Design the shaft of a servomotor that drives a robot's main axes. Positions run along the axis from the motor's mounting face, positive into the motor.

- Output, -50 to -1: a hub of 24 mm bore with an 8 mm wide key. On one motor in three an M10 end screw draws a pinion on; its pitch diameter is 65 mm, and its teeth lie at -57 to -28.
- Lip seal at 1 to 8, for 25 mm.
- Ball bearings 25 x 52 x 15 at 9 to 24 and 77 to 92.
- Rotor, bore 40 mm, glued at 28 to 73. It goes on from the output end.
- Brake hub at 95 to 114: bore 22 mm, with a flat 8.8 mm from the axis.
- Resolver rotor, bore 10 mm, pressed on at 114 to 129.
- Torque: 25 N m continuous, 75 N m peak; the brake holds 50 N m. Speed up to 3,100 rpm.
- The resolver measures the axis, so all seats must run true.
- 4,500 a year.

Everything on this shaft must share one axis, so it is turned from quenched and tempered 42CrMo4 bar and ground between centres. Plain ends would give the grinder nothing true to hold. So the mouth of the M10 hole is a 60-degree cone, 12.5 mm wide, which leaves a clean seat 1.25 mm wide round the thread, and the resolver's end has a 2 mm centre hole with a 4.25 mm mouth.

The diameters rise from both ends to a 44 mm collar at 73 to 75. The rotor slides on from the output end until it meets that collar; its seat is 39.95 mm, which leaves room for the glue. Shoulders of 30 mm locate both bearings, whose seats are 25.01 mm for a light press. The resolver's seat is 10.03 mm, also a press.

The seal's lip runs at 4 m/s, and steel that is only tempered, at some 30 HRC, is too soft for that and would wear a groove. So the track is induction-hardened to 55 HRC from 1 to 8 before it is ground. A square step from 24 to 25.01 mm could cut the lip as the shaft goes in, so a 20-degree lead-in, 1.4 mm long, rises from -1 to 0.4; its upper edge is rounded to 1 mm.

The output is 24 mm thick, with a round-ended key seat 32 mm long and 4 mm deep, and an M10 thread in its end. Counted as a 20 mm bar with a 10 mm hole, it bears about 50 MPa of shear at 75 N m. The pinion loads the shaft harder, as it also bends it: its teeth push with 75,000 / 32.5 / cos 20° = 2,460 N, 59 mm before the middle of the front bearing. That makes 145 N m and 94 MPa there, or 103 MPa together with the torque. The bending reverses with every turn, but even with half its fatigue strength lost under the pressed ring, this steel stands about 200 MPa. A milled flat, 2.2 mm deep, drives the brake hub. All three motors get the end thread, so there is one shaft to stock.

The model, in build123d:

```python
"""Large motor shaft."""

from functools import cache
from typing import NamedTuple
from build123d import *

X, Y, Z = Vector(1, 0, 0), Vector(0, 1, 0), Vector(0, 0, 1)  # Z runs along the shaft, into the motor; the key seat faces X
HOME = Location()


class Seat(NamedTuple):
    """A milled ring whose floor lies at each spot. fit names the wall that locates something: "bore" or "spigot"; a "groove" is plunged into a spigot."""
    name: str
    spots: list
    way: Vector
    outer: float
    inner: float
    height: float
    fit: str = ""


class Flat(NamedTuple):
    """A milled rectangle whose floor lies at the spot. It is open at both ends of its length, or of its width (crosswise), unless its corners are round."""
    name: str
    spot: Vector
    way: Vector
    length: float
    width: float
    height: float
    corner: float = 0
    crosswise: bool = False


class Holes(NamedTuple):
    """Holes that enter at the spots; way points out of the metal. kind: "drill", "tap", "ream" or "sink" (flat floor)."""
    name: str
    spots: list
    way: Vector
    d: float
    depth: float
    kind: str = "drill"
    fine: float = 0
    countersink: float = 0
    through: float = 0  # how far a tap drill goes on

    @property
    def pitch(self):
        return self.fine or PITCH[self.d]

    @property
    def drill(self):
        return round(self.d - self.pitch + 0.01, 1) if self.kind == "tap" else self.d

    @property
    def drilled(self):
        return (self.through or self.depth + 3 * self.pitch) if self.kind == "tap" else self.depth


class Turned(NamedTuple):
    """A piece round z: the (diameter, z) corners of its outside and its bore, from the low end up. A third size rounds that corner."""
    outside: list
    inside: list = ()
    chamfer: float = 0.5


class Ring(NamedTuple):
    """A bearing, seal or washer."""
    bore: float
    outside: float
    width: float


class Motor(NamedTuple):
    """One size of servomotor. Its mounting face lies at z = 0 and its shaft's nose points to -z."""
    stator: float
    rotor: float
    stack: float
    winding: float
    rotor_seat: float
    bearing: Ring
    seal: Ring
    nose: float
    nose_length: float
    brake: float
    brake_length: float
    brake_seat: float
    brake_circle: float
    screw: int
    cap_circle: float
    shield: float
    shield_pilot: float
    shield_circle: float
    shield_screw: int

    @property
    def stack_start(self):
        return MOTOR_BEARING_Z + self.bearing.width + MOTOR_SHOULDER

    @property
    def stack_end(self):
        return self.stack_start + self.stack

    @property
    def shield_start(self):
        return self.stack_end + self.winding + WINDING_GAP

    @property
    def shield_face(self):
        return self.shield_start + SHIELD_SPIGOT

    @property
    def rear_bearing(self):
        return self.stack_end + MOTOR_SHOULDER

    @property
    def back(self):
        return self.rear_bearing + self.bearing.width + SHIELD_LIP

    @property
    def brake_end(self):
        return self.back + self.brake_length


def steps(start, *lengths):
    """Corners of a stepped shaft or bore from (diameter, end) cylinders and (diameter, diameter, end) cones."""
    corners = []
    for *diameters, end in lengths:
        corners += [c for c in ((diameters[0], start), (diameters[-1], end)) if c not in corners[-1:]]
        start = end
    return corners


def on(point, way):
    """The plane through a point that faces along way."""
    way = Vector(way).normalized()
    return Plane(point, x_dir=Y if abs(way.X) > 0.999 else X - way * way.X, z_dir=way)


def at(point, way=Z, turn=0):
    return Location(on(point, way)) * Rot(0, 0, turn)


LEAD_IN = 0.8
GRIP = 0.03
SNUG = 0.01
BOND = 0.05
DRILL_POINT = 0.3  # of the diameter
PITCH = {3: 0.5, 4: 0.7, 5: 0.8, 6: 1, 8: 1.25, 10: 1.5, 12: 1.75, 16: 2, 20: 2.5}
BALL_6202 = Ring(15, 35, 11)
BALL_6205 = Ring(25, 52, 15)
MAIN = Motor(stator=200, rotor=140, stack=45, winding=11, rotor_seat=40, bearing=BALL_6205, seal=Ring(25, 40, 7), nose=24, nose_length=50,
             brake=148, brake_length=34, brake_seat=22, brake_circle=130, screw=6, cap_circle=217, shield=230, shield_pilot=205, shield_circle=214, shield_screw=5)  # axes 1 to 3
SMALL = Motor(stator=85, rotor=54, stack=80, winding=9, rotor_seat=24, bearing=BALL_6202, seal=Ring(15, 30, 7), nose=14, nose_length=30,
              brake=76, brake_length=32, brake_seat=13, brake_circle=65, screw=4, cap_circle=116, shield=105, shield_pilot=87, shield_circle=94, shield_screw=4)  # axis 6
MOTOR_BEARING_Z = 9
MOTOR_SHOULDER = 4
WINDING_GAP = 2
SHIELD_LIP = 3
SHIELD_SPIGOT = 3
BRAKE_FLAT = 0.1
RESOLVER, RESOLVER_ROTOR = Ring(29, 52, 15), Ring(10, 28, 15)  # size 21
KEY = {MAIN: (8, 7, 32), SMALL: (5, 5, 20)}  # DIN 6885 A
KEY_END, KEY_DEPTH = 4, {12: 5, 10: 5, 8: 4, 6: 3.5, 5: 3}  # from the shaft's end; of the seat in the shaft
CROSS_PIN = 6
CROSS_PIN_Z = -15
LIP_RAMP, LIP_EDGE = 1.4, 1  # the lead-in for the seal's lip: length, radius of its upper edge
CENTRE, SCREW_CENTRE = (2, 4.25, 4.5), 12.5  # centre hole: pilot, mouth, depth; mouth of the end screw's hole
CENTRE_CONE = 0.866  # length of a 60-degree cone, as a share of its diameter


def centres(motor):
    """The bores of the two centres between which the large shaft is ground. The end screw's hole runs on from the first."""
    (pilot, mouth, depth), end = CENTRE, motor.brake_end
    return steps(-motor.nose_length, (SCREW_CENTRE, 0, SCREW_CENTRE * CENTRE_CONE - motor.nose_length), (0, end - depth),
                 (pilot, end - (mouth - pilot) * CENTRE_CONE), (pilot, mouth, end))


def motor_shaft(motor):
    """The seal's track, from 1 to 8, is induction-hardened to 55 HRC before it is ground."""
    bore, shoulder = motor.bearing.bore + SNUG, MOTOR_BEARING_Z + motor.bearing.width
    front = [(motor.nose, -motor.nose_length), (motor.nose, -1), (bore, LIP_RAMP - 1, LIP_EDGE), (bore, shoulder)]
    return Turned(front + steps(shoulder, (motor.bearing.bore + 5, motor.stack_start),
                                (motor.rotor_seat - BOND, motor.stack_end), (motor.rotor_seat + 4, motor.stack_end + 2), (motor.bearing.bore + 5, motor.rear_bearing),
                                (bore, motor.back - 1), (motor.brake_seat, motor.brake_end - RESOLVER.width), (RESOLVER_ROTOR.bore + GRIP, motor.brake_end)),
                  centres(motor), chamfer=0.4)


def key_middle(motor):
    return KEY_END + KEY[motor][2] / 2 - motor.nose_length


def key_seat(key, shaft, z):
    width, _, length = key
    return Flat("key seat", Vector(shaft / 2 - KEY_DEPTH[width], 0, z), X, width, length, KEY_DEPTH[width] + 1, width / 2)


def motor_shaft_cuts(motor):
    start, end, depth = motor.back, motor.brake_end - RESOLVER.width + 1, BRAKE_FLAT * motor.brake_seat
    flat = Flat("flat for the brake hub", Vector(motor.brake_seat / 2 - depth, 0, (start + end) / 2), X, 2 * motor.brake_seat, end - start, depth + 1)
    pin = Holes("cross pin", [Vector(motor.nose / 2, 0, CROSS_PIN_Z)], X, CROSS_PIN, motor.nose + 2)
    end_screw = [Holes("end screw", [-Z * motor.nose_length], -Z, 10, 18, "tap")] if motor == MAIN else []
    return [flat, key_seat(KEY[motor], motor.nose, key_middle(motor)) if motor in KEY else pin, *end_screw]


def outline(corners):
    """A face from its corners, (u, v) or (u, v, radius)."""
    with BuildSketch() as sketch:
        Polygon(*(corner[:2] for corner in corners), align=None)
        for u, v, *radius in corners:
            if any(radius):
                fillet(sketch.vertices().sort_by_distance((u, v, 0))[0], radius[0])
    return sketch.sketch


def rounded(width, length, corner, centre=(0, 0)):
    with BuildSketch() as sketch:
        with Locations(centre):
            if 2 * corner == min(width, length):
                SlotOverall(max(width, length), 2 * corner, rotation=0 if width > length else 90)
            elif corner:
                RectangleRounded(width, length, corner)
            else:
                Rectangle(width, length)
    return sketch.sketch


def prism(profile, plane, start, end):
    with BuildPart() as solid:
        with BuildSketch(plane.offset(start)):
            add(profile)
        extrude(amount=end - start)
    return solid.part


def revolved(corners, place=HOME):
    """A solid round the place's z, from corners (radius, z) or (radius, z, corner radius)."""
    with BuildPart() as solid:
        with BuildSketch(Plane.XZ):
            add(outline(corners))
        revolve(axis=Axis.Z)
    return solid.part.moved(place)


def chamfered(corners, size):
    """A counter-clockwise section with its square outside corners broken, where both edges have room for it."""
    points, result = [Vector(corner[:2]) for corner in corners], []
    for given, before, corner, after in zip(corners, points[-1:] + points, points, points[1:] + points[:1]):
        ways = [(end - corner).normalized() for end in (before, after)]
        room = min((end - corner).length for end in (before, after))
        if size and len(given) == 2 and corner.X and ways[1].cross(ways[0]).Z > 0.99 and room >= 2.2 * size:
            result += [tuple(corner + way * size)[:2] for way in ways]
        else:
            result.append(given)
    return result


def section(blank):
    """The (radius, z) corners of a turned piece: up the outside, down the bore."""
    low, high = blank.outside[0][1], blank.outside[-1][1]
    bore = list(blank.inside)
    if not bore or bore[0][1] > low:
        bore = list(dict.fromkeys([(0, low), (0, bore[0][1] if bore else high), *bore]))
    return chamfered([(diameter / 2, *rest) for diameter, *rest in blank.outside + bore[::-1]], blank.chamfer)


def turned(blank):
    return revolved(section(blank))


def seat_cutter(seat):
    inner, outer, top = seat.inner / 2, seat.outer / 2, seat.height
    rim = [(outer, top - LEAD_IN), (outer + LEAD_IN, top)] if seat.fit == "bore" else [(outer, top)]
    hub = [(inner - LEAD_IN, top), (inner, top - LEAD_IN)] if seat.fit == "spigot" else [(inner, top)]
    return revolved([(inner, 0), (outer, 0), *rim, *hub])


def hole_cutter(holes):
    radius, core = holes.d / 2, holes.drill / 2
    below = [(core, -holes.drilled), (core, -holes.depth)] if holes.kind == "tap" else []
    point = 0 if holes.kind == "sink" else DRILL_POINT * holes.drill
    mouth = [(radius, radius - holes.countersink / 2), (holes.countersink / 2 + 2, 2)] if holes.countersink else [(radius, 2)]
    return revolved([(0, -holes.drilled - point), *below, (radius, -holes.depth), *mouth, (0, 2)])


def cutters(cut):
    if isinstance(cut, Flat):
        return [prism(rounded(cut.length, cut.width, cut.corner), on(cut.spot, cut.way), 0, cut.height)]
    cutter = seat_cutter(cut) if isinstance(cut, Seat) else hole_cutter(cut)
    return [cutter.moved(at(spot, cut.way)) for spot in cut.spots]


def machine(cuts):
    """Takes flats, seats and holes out of the piece that is being built."""
    for kind in (Flat, Seat, Holes):
        solids = [solid for cut in cuts if isinstance(cut, kind) for solid in cutters(cut)]
        if solids:
            add(solids, mode=Mode.SUBTRACT)


def machined(blank, cuts=()):
    with BuildPart() as piece:
        add(turned(blank))
        machine(cuts)
    return piece.part


@cache
def make_motor_shaft(motor):
    return machined(motor_shaft(motor), motor_shaft_cuts(motor))


result = make_motor_shaft(MAIN)
```
